- Outboard wall of a belt guard, in the part that lies under an equipment deck.
- Datum: x from the body's front face, y outward from the middle plane, z from the ground, in mm.
- Belts: outer edge at y = 154. Their pulley's face is at y = 158.
- Travel motor just outboard: nearest point y = 183.
- Deck: 3 mm steel, underside at z = 456, front edge at x = 170.
- Below: a fixed tray with its top at z = 181. The deck comes off upward, the tray stays.
- In front: a removable guard wall ends at x = 164, with its inner face at y = 186.
- The fixed inboard wall ends at x = 390, and this one should match it.
- Load: a hand or a tool leaning on it, or a broken belt.
- 400 a year.

Only 25 mm lies between pulley and motor, so the wall has to be a plain sheet with no frame. I use 3 mm S235, laser-cut with one fold, and weld its top edge under the deck. It then lifts away with the deck and opens the belts for service without a bolt of its own.

The outer face stands at y = 180: 3 mm from the motor, and 19 mm from the pulley on the inside. The sheet is 273 mm high and ends 2 mm above the tray, so the deck can settle without touching it.

It runs from x = 158 to 390. At the front it overlaps the removable wall by 6 mm, so there is no straight gap to the belts. At the rear an 18 mm lip folds inward. It stiffens the free edge and narrows the opening, and still leaves almost 8 mm to the belts. It is powder coated with the deck after welding.

The model, in FreeCAD:

```python
"""Guard skirt. The belts' outboard wall under the deck. Here z = 0 is the deck's underside, and outward is -y."""

import math
import FreeCAD as App
import Part
from FreeCAD import Vector

TUBE = 40
FRAME_Z = 158
FRAME_TOP = FRAME_Z + TUBE / 2
DECK_Z = 456
BAY = (170, 200)
BACK_T = 3
SKIRT_Y = -180
GUARD_END = 390
GUARD_LIP = 18

height = DECK_Z - FRAME_TOP - BACK_T - 2
start = BAY[0] - 12
lip_y = SKIRT_Y + GUARD_LIP

# The bend: inside radius BACK_T, outside radius one sheet more
r_in = BACK_T
r_out = r_in + BACK_T
bend = Vector(GUARD_END - r_out, SKIRT_Y + r_out, 0)
diagonal = Vector(math.sqrt(0.5), -math.sqrt(0.5), 0)

outer_a = bend + Vector(r_out, 0, 0)
outer_b = bend + Vector(0, -r_out, 0)
inner_a = bend + Vector(0, -r_in, 0)
inner_b = bend + Vector(r_in, 0, 0)

lip_outer = Vector(GUARD_END, lip_y, 0)
lip_inner = Vector(GUARD_END - BACK_T, lip_y, 0)
end_outer = Vector(start, SKIRT_Y, 0)
end_inner = Vector(start, SKIRT_Y + BACK_T, 0)

section = Part.Wire([
    Part.LineSegment(lip_outer, outer_a).toShape(),
    Part.Arc(outer_a, bend + diagonal * r_out, outer_b).toShape(),
    Part.LineSegment(outer_b, end_outer).toShape(),
    Part.LineSegment(end_outer, end_inner).toShape(),
    Part.LineSegment(end_inner, inner_a).toShape(),
    Part.Arc(inner_a, bend + diagonal * r_in, inner_b).toShape(),
    Part.LineSegment(inner_b, lip_inner).toShape(),
    Part.LineSegment(lip_inner, lip_outer).toShape(),
])

skirt = Part.Face(section).extrude(Vector(0, 0, -height))

result = skirt
Part.show(result)
```
